A clockwork toy would run down in a moment without something to slow it. This part rocks to and fro on its pin while a star wheel pushes past, and its inertia sets the pace. We want about 50 swings to and fro a second.

Datum is the pin's axis; the star wheel's axis is 6.2 mm away in the -x direction. The star has eight points, 7.1 mm across the rounded tips, and is 0.5 mm thick. It drives with at most 0.3 N mm. The pin is 1.7 mm and must turn with this part. A pillar of the motor frame has its corner at x 2.9, y 7.9, so stay within 8 mm of the pin.

Light oil, dry rooms; 30,000 a year.

The star must always find one pallet in its way. Its points are 45° apart, so I set the two pallets 112.5° apart round its axis, which is two and a half points. As one point leaves the first pallet, another meets the second.

The pallets have round noses of 0.3 mm radius that come within 3.2 mm of the star's axis, inside the 3.5 mm reach of the points. An arched bar 1.5 mm wide joins them outside the star.

The pace comes from inertia, so a round bob of 5.6 mm sits on the free side. It reaches 7.1 mm from the pin, inside the 8 allowed. Brass helps by being heavier than steel, and it runs well against a steel star.

The plate is 1 mm thick, twice the star, so the points stay on the pallets despite end play. It is pierced and blanked. The 1.67 mm hole presses onto the pin. The 50 swings a second are to be tested.

The model, in CadQuery:

```python
"""Anchor. Two round pallets that span two and a half points of the star wheel, and a bob whose inertia sets the pace."""

import math
import cadquery as cq

PRESS = 0.03
ANCHOR_SPAN = 6.2
STAR_POINTS = 8
PALLET_R, PALLET_NOSE, PALLET_HEEL, PALLET_SPAN = 3.5, 0.3, 0.85, 2.5
YOKE_R, YOKE_BAR, ANCHOR_HUB_D, BOB_AT, BOB_D, ANCHOR_T, ANCHOR_FILLET = 5.4, 1.5, 4.2, (2.4, 3.6), 5.6, 1, 0.6
ANCHOR_PIN_D = 1.7


def polar(radius, angle, centre=(0, 0)):
    return (centre[0] + radius * math.cos(math.radians(angle)), centre[1] + radius * math.sin(math.radians(angle)))


star, reach = (-ANCHOR_SPAN, 0), PALLET_SPAN * 180 / STAR_POINTS
inner, outer = YOKE_R - YOKE_BAR / 2, YOKE_R + YOKE_BAR / 2

hub = cq.Workplane("XY").circle(ANCHOR_HUB_D / 2).extrude(ANCHOR_T)
bob = cq.Workplane("XY").center(*BOB_AT).circle(BOB_D / 2).extrude(ANCHOR_T)
yoke = (
    cq.Workplane("XY")
    .moveTo(*polar(outer, -reach, star))
    .threePointArc(polar(outer, 0, star), polar(outer, reach, star))
    .lineTo(*polar(inner, reach, star))
    .threePointArc(polar(inner, 0, star), polar(inner, -reach, star))
    .close()
    .extrude(ANCHOR_T)
)
blank = hub.union(bob).union(yoke)

for angle in (-reach, reach):
    nose, heel = polar(PALLET_R, angle, star), polar(YOKE_R, angle, star)
    lean = 90 + math.degrees(math.asin((PALLET_HEEL - PALLET_NOSE) / (YOKE_R - PALLET_R)))
    pallet = (
        cq.Workplane("XY")
        .moveTo(*polar(PALLET_NOSE, angle + lean, nose))
        .threePointArc(polar(PALLET_NOSE, angle + 180, nose), polar(PALLET_NOSE, angle - lean, nose))
        .lineTo(*polar(PALLET_HEEL, angle - lean, heel))
        .threePointArc(polar(PALLET_HEEL, angle, heel), polar(PALLET_HEEL, angle + lean, heel))
        .close()
        .extrude(ANCHOR_T)
    )
    blank = blank.union(pallet)

# Out and back in again: this rounds the inner corners and closes the narrow gap between bob and yoke.
anchor = (
    blank.faces(">Z").wires().toPending()
    .offset2D(ANCHOR_FILLET)
    .offset2D(-ANCHOR_FILLET)
    .extrude(-ANCHOR_T, combine=False)
)
pin_hole = cq.Workplane("XY").circle((ANCHOR_PIN_D - PRESS) / 2).extrude(ANCHOR_T)

result = anchor.cut(pin_hole)
```
